A small glass flask for dry solvents, 2,000 a year, is shut by a sliding piston, which a screwed knob pushes down and draws up 4 mm. Heights are from the lower edge of the glass seat, valve shut.

Requirements:
- Close on a 60° seat, 4 to 5 mm across, without grease and without scuffing if the knob keeps turning.
- Slide in a polished 10 mm bore that ends at 40.5. A side port from 4.6 to 18.6 must get flow when open; all sliding seals stay above it.
- Carry one 6.9 x 1.8 mm FKM O-ring, and keep THF, toluene and dichloromethane off it.
- Fit the knob's pocket: 12.8 mm across, roof at 68.5, lip top at 65.3, lip hole 10.2 mm. The lip is hot-formed under the piston's head once that is in the pocket.
- Give a pointer at 24.5 for marks on the glass.
- Take a 120 N push, of which the seals may absorb 60 N, and a 70 N pull.

PTFE resists all three solvents and seals on polished glass without grease. It cannot be injection-moulded, so the piston is turned from rod, with nose, ribs and groove cut in one chucking.

The 60° nose puts at least 60 N on 7.1 mm² of projected seat, 8.5 MPa. If the seals slide freely, it puts up to 120 N there, 17 MPa. That is above PTFE's yield of about 10 MPa, so a nose shut hard takes the print of the seat. Above it the body is 9 mm across, leaving 0.5 mm all round for flow past the port. Two ribs at 23.5 and 25.5 wipe the bore ahead of the O-ring. They are 10.15 mm across with 0.15 mm crests, narrow enough for the bore to press to size, and the gap between them is the pointer.

The ring's groove, 7 mm in diameter and 2.4 mm wide, squeezes it about 16%. This is the thinnest section above the nose, at 120 / 38.5 = 3.1 MPa. A 9.8 mm shank guides the piston and passes through the lip. The 12.5 x 3 mm head has 0.2 mm of end play, so it can swivel, and bears on the lip at 70 / 41 = 1.7 MPa.

CAD program (build123d, mm):

```python
"""Piston."""

from math import radians, tan
from build123d import *

BORE_D = 10
THROAT_D = 4
SEAT_Z = 44.5
SEAT_ANGLE = 30
SCALE_Z = 69
PISTON_D, TIP_D = 9, 3.4
SHANK_D, LAND_L = 9.8, 1  # guides in the bore and backs the O-ring on both sides
HEAD_D, HEAD_H, EDGE_BREAK = 12.5, 3, 0.4  # swivel head
RIB_W, RIB_STEP = 0.8, 2
RIB_D, RIB_CREST = BORE_D + 0.15, 0.15  # narrow crests, which the bore presses to its own size
RING_Z = 29.5
GROOVE_D, GROOVE_W = 7, 2.4
KNOB_H = 35.5
KNOB_Z = 80
KNOB_ROOF = 2.5
ROOF_Z = KNOB_H - KNOB_ROOF
PISTON_TOP = KNOB_Z + ROOF_Z - SEAT_Z  # the knob's roof bears on the head, so the seat is the only stop
RIB_ZS = [SCALE_Z - SEAT_Z + side * RIB_STEP / 2 for side in (-1, 1)]
LAND_Z = RING_Z - GROOVE_W / 2 - LAND_L


def seat_rise(d):
    """Height above the seat's lower edge at which its cone is d across."""
    return (d - THROAT_D) / 2 / tan(radians(SEAT_ANGLE))


r, crest, shank, head = PISTON_D / 2, RIB_D / 2, SHANK_D / 2, HEAD_D / 2
with BuildPart() as piston:
    with BuildSketch(Plane.XZ):
        Polygon((0, seat_rise(TIP_D)), (TIP_D / 2, seat_rise(TIP_D)), (r, seat_rise(PISTON_D)),
                (r, LAND_Z - shank + r), (shank, LAND_Z), (shank, PISTON_TOP - HEAD_H), (head, PISTON_TOP - HEAD_H),
                (head, PISTON_TOP - EDGE_BREAK), (head - EDGE_BREAK, PISTON_TOP), (0, PISTON_TOP), align=None)
        with Locations(*[(0, z) for z in RIB_ZS]):  # ribs that wipe the bore ahead of the O-ring, with the scale's pointer between them
            Polygon((r, -RIB_W / 2), (crest, -RIB_CREST / 2), (crest, RIB_CREST / 2), (r, RIB_W / 2), align=None)
        with Locations((BORE_D / 2, RING_Z)):
            Rectangle(BORE_D - GROOVE_D, GROOVE_W, mode=Mode.SUBTRACT)
    revolve()

result = piston.part
```
